This ring gives a rotary seal something to run on, and passes a wheel nut's clamp force to a bearing. Four a year.

Measure from the outer face of the 6204 bearing, outward. The ring fills the space from there to a hard washer at 11.5 mm, which is 17 mm inside and 24 mm outside. It slides on a 19.98 mm axle. Against the bearing it may touch only the inner ring, so no more than 27.5 mm across. The seal is a 30 x 40 x 7, already pressed into the case between 3 and 10 mm, with its lip at about 5 mm. The ring goes in last, from outside, through that seal.

The nut may clamp with up to 20 kN. The axle turns at 31 rpm, with grease inside and floor grit outside.

Going in through a fitted seal decides the shape. The nose is 27.5 mm across and widens to 30 mm over 3.4 mm, a 20 degree cone that opens the lip without cutting it. The same 27.5 mm nose is the largest face that the bearing's inner ring allows. From 3.4 mm on, the land is a plain 30 mm cylinder, so the lip at 5 mm runs clear of the cone.

The clamp is hardest on the outer end, where the washer covers only 20.6 to 24 mm: 20,000 N / 119 mm² = 168 MPa. Grit under the lip would groove a soft ring. Both point to 42CrMo4, hardened to 52 HRC.

It is turned, hardened, then ground in the 20 mm bore and on the land. Small chamfers at both ends of the bore help it onto the axle.

The part in build123d (millimetres):

```python
"""Seal sleeve. It enters the seal from the air side, cone first; its nose is the 6204's abutment, and the wheel nut clamps both against the axle's collar."""

from build123d import *

BEARINGS = {608: (8, 22, 7), 6001: (12, 28, 8), 6002: (15, 32, 9), 6201: (12, 32, 10), 6204: (20, 47, 14)}
HUB_WASHER = (24, 1.5)
WHEEL_AT = 110
AXLE_BEARING_AT = 83
AXLE_SEAL = (30, 40)
SEAL_LEAD = 3.4


def rounded_outline(corners):
    """The face inside corners (x, y, radius)."""
    area = sum(a[0] * b[1] - a[1] * b[0] for a, b in zip(corners, [*corners[1:], corners[0]]))
    with BuildSketch() as outline:
        Polygon(*[c[:2] for c in (corners if area > 0 else corners[::-1])], align=None)
        for x, y, *radius in corners:
            if any(radius):
                fillet(outline.vertices().sort_by_distance((x, y, 0))[0], radius[0])
    return outline.sketch


def chamfered(profile):
    """Points (radius, z) of a turned profile whose corners are (diameter, z) or (diameter, z, chamfer)."""
    corners, points = [Vector(c[0] / 2, c[1]) for c in profile], []
    for k, (corner, given) in enumerate(zip(corners, profile)):
        neighbours = corners[k - 1], corners[(k + 1) % len(corners)]
        points += [corner + (n - corner).normalized() * given[2] for n in neighbours] if len(given) > 2 else [corner]
    return [(round(p.X, 4), round(p.Y, 4)) for p in points]


def turned_section(profile):
    return Plane.XZ * rounded_outline(chamfered(profile))


SLEEVE_AT = AXLE_BEARING_AT + BEARINGS[6204][2]
SLEEVE_END = WHEEL_AT - HUB_WASHER[1]
SEAL_SLEEVE = [(20, 0, 0.3), (AXLE_SEAL[0] - 2.5, 0), (AXLE_SEAL[0], SEAL_LEAD), (AXLE_SEAL[0], SLEEVE_END - SLEEVE_AT, 0.3), (20, SLEEVE_END - SLEEVE_AT, 0.3)]

with BuildPart() as sleeve:
    revolve(turned_section(SEAL_SLEEVE), Axis.Z)

result = sleeve.part
```
